Visible front part of a floor robot's round top. Datum: body axis, x forward, depths below the top face.
- Covers out to radius 148, ahead of a seam at x = 65. The hinged lid behind has the same radius and needs a 0.6 gap.
- Clears a turret ring of radius 42 at x = 67.5, and two keys that together measure 20 along x by 54 across, at x = 123.
- Screwed from below: six seats 10 deep at (120, ±38), (69, ±88.5) and (69, ±111.5), in cups 6.2 wide.
- Keeps down a sliding bumper flange, 3.6 deep, from radius 144 outward over the front.
- Keeps in two 2 mm hinge pins along y, at x = 77, y = ±90 to ±110, axis 5 deep.
- Stops the open lid's two arms, 12 wide at y = ±100, whose upper faces then lie 3.2 deep. Each pushes up with about 55 N.
- Indoors; 100,000 a year.

This is a show surface with several jobs underneath, so one ABS moulding does them all. The mould's cavity forms the top. Everything else points down and pulls straight off the core.

The plate is 2.5 mm thick. Six posts, 5.6 mm across at their ends, reach the seats. Their pilot holes stop 2 mm below the top face. One post stands on each side of each lid stop, so the 55 N goes into screws and hardly bends the plate's free edge. The stops are ribs 2 mm thick along the seam.

An arc-shaped rib ends 0.2 mm above the bumper's flange: it holds the flange down but lets it slide. Short ribs end 0.1 mm above each hinge pin.

Key and turret openings have 0.2 and 0.4 mm of clearance a side. The seam's upper edge is bevelled, so the lid's edge can swing past.

CAD program (CadQuery, mm):

```python
"""Front panel. z runs up from the floor; the top face, from which the brief's depths count, is at z = 84."""

import math
import cadquery as cq

THIN = 2.0
RIB = 1.6
DRAFT = 0.55
BOSS = 5.6
PILOT = 2.0
PIN = 2.0  # ISO 2338 pins
TOP = 84
GROOVE_Z = 80.4
DISC_R = 148
DISC_T = 2.5
DISC_Z = TOP - DISC_T
LID_SEAM, SEAM_GAP = 65, 0.6
KEY_X = 123
KEY_L = 54
KEY_W = 20
TURRET_X = 67.5
RECESS_R = 42
HINGE_X = 77
HINGE_Y = 100
HINGE_Z = 79
HINGE_T = 3.6
PANEL_POSTS, PANEL_POST_Z = [(120, 38), *((69, HINGE_Y + y) for y in (-11.5, 11.5))], 74  # a screw on each side of the lid's stops
SIDES = (1, -1)


def polar(r, angle):
    return (r * math.cos(math.radians(angle)), r * math.sin(math.radians(angle)))


def pairs(points):
    """Each point and its mirror image on the right side."""
    return [(x, s * y) for x, y in points for s in SIDES]


def turned(profile):
    """A profile of (r, z) corners, revolved about the z axis."""
    return cq.Workplane("XZ").polyline(profile).close().revolve(360, (0, 0, 0), (0, 1, 0))


def sketch_plane():
    """The underside of the disc."""
    return cq.Workplane("XY", origin=(0, 0, DISC_Z))


posts, edge = pairs(PANEL_POSTS), LID_SEAM + SEAM_GAP / 2

# the top disc ahead of the seam, less the turret's recess
panel = turned(
    [(0, DISC_Z), (DISC_R, DISC_Z), (DISC_R, TOP - 0.5), (DISC_R - 0.5, TOP), (0, TOP)]
).rotate((0, 0, 0), (0, 0, 1), 180)
behind = (
    cq.Workplane("XZ")
    .polyline([
        (-200, DISC_Z - 1),
        (edge, DISC_Z - 1),
        (edge, TOP - 1),
        (edge + 0.75, TOP + 0.5),  # lets the lid's edge pass
        (-200, TOP + 0.5),
    ])
    .close()
    .extrude(200, both=True)
)
recess = sketch_plane().moveTo(TURRET_X, 0).circle(RECESS_R + 0.4).extrude(DISC_T + 1)
keys = sketch_plane().moveTo(KEY_X, 0).slot2D(KEY_L + 0.4, KEY_W + 0.4, 90).extrude(DISC_T + 1)
panel = panel.cut(behind).cut(recess).cut(keys)

# underneath
r0, r1 = DISC_R - 3.2, DISC_R - 1.8
lip = (  # keeps the bumper down
    sketch_plane()
    .moveTo(*polar(r0, -61))
    .lineTo(*polar(r1, -61))
    .threePointArc((r1, 0), polar(r1, 61))
    .lineTo(*polar(r0, 61))
    .threePointArc((r0, 0), polar(r0, -61))
    .close()
    .extrude(GROOVE_Z + 0.2 - DISC_Z)
)
stops = (  # the open lid's stops
    sketch_plane()
    .pushPoints(pairs([(edge + THIN / 2, HINGE_Y)]))
    .rect(THIN, PANEL_POSTS[2][1] - PANEL_POSTS[1][1])
    .extrude(HINGE_Z + HINGE_T / 2 - DISC_Z)
)
keepers = (  # keep the hinge pins in
    sketch_plane()
    .pushPoints(pairs([(HINGE_X, HINGE_Y + s * (7 + RIB / 2)) for s in SIDES]))
    .rect(6, RIB)
    .extrude(HINGE_Z + PIN / 2 + 0.1 - DISC_Z)
)
panel = panel.union(lip).union(stops).union(keepers)

# drafted posts, BOSS across at their free end
boss_root = BOSS / 2 + (DISC_Z - PANEL_POST_Z) * math.tan(math.radians(DRAFT))
boss = turned([(0, PANEL_POST_Z), (BOSS / 2, PANEL_POST_Z), (boss_root, DISC_Z), (0, DISC_Z)])
for x, y in posts:
    panel = panel.union(boss.translate((x, y, 0)))

# drafted pilot holes, each with a lead-in for its screw
pilot_end = DISC_Z + 0.5
pilot = turned([
    (0, PANEL_POST_Z - 1),
    (PILOT / 2 + 0.35, PANEL_POST_Z - 1),
    (PILOT / 2 + 0.35, PANEL_POST_Z),
    (PILOT / 2 + 0.03, PANEL_POST_Z + 0.5),
    (PILOT / 2 + 0.03 - (pilot_end - PANEL_POST_Z) / 100, pilot_end),
    (0, pilot_end),
])
for x, y in posts:
    panel = panel.cut(pilot.translate((x, y, 0)))

result = panel
```
